- Closes the underside of a robot's base, so that dust and fingers stay away from the belt and wires inside.
- The base has a round recess, Ø192 and 5 mm deep, in its mounting face. Four M4 threads, 7.5 mm deep, lie on a 182 mm circle at 45° to the base's sides.
- The opening to be covered is 172 mm across.
- The base stands flat on a bench: nothing may project from the recess.
- No load but handling while the arm is off its bench. Damp can creep in underneath.
- It comes off for service with common tools.
- 600 a year.

Everything must fit within 5 mm, screw heads included. An M4 button head is 2.2 mm high, so with a 1.9 mm sheet the stack is 4.1 mm and the bench is cleared by 0.9 mm. Countersunk screws would need a thicker plate for no gain.

The disc is 191 mm across, which leaves 0.5 mm all round in the recess, so it drops in and can be lifted out again. Four 4.5 mm holes take up the spread of the threads.

DC01 sheet is cheap and stiff enough over a 172 mm opening that only hands will press on. The outline and holes are all there is, so laser cutting finishes the shape in one step without a tool. Bare steel would rust in the damp under a base, so it is zinc plated after the edges have been tumbled.

The model, in CadQuery:

```python
"""Bottom plate."""

import cadquery as cq

CLEAR = {3: 3.4, 4: 4.5, 5: 5.5, 6: 6.6, 8: 9}
BOTTOM_D = 192
BOTTOM_PCD = 182
BOTTOM_T = 1.9


result = (
    cq.Workplane("XY")
    .circle(BOTTOM_D / 2 - 0.5)
    .polarArray(BOTTOM_PCD / 2, 45, 360, 4)
    .circle(CLEAR[4] / 2)
    .extrude(BOTTOM_T)
)
```
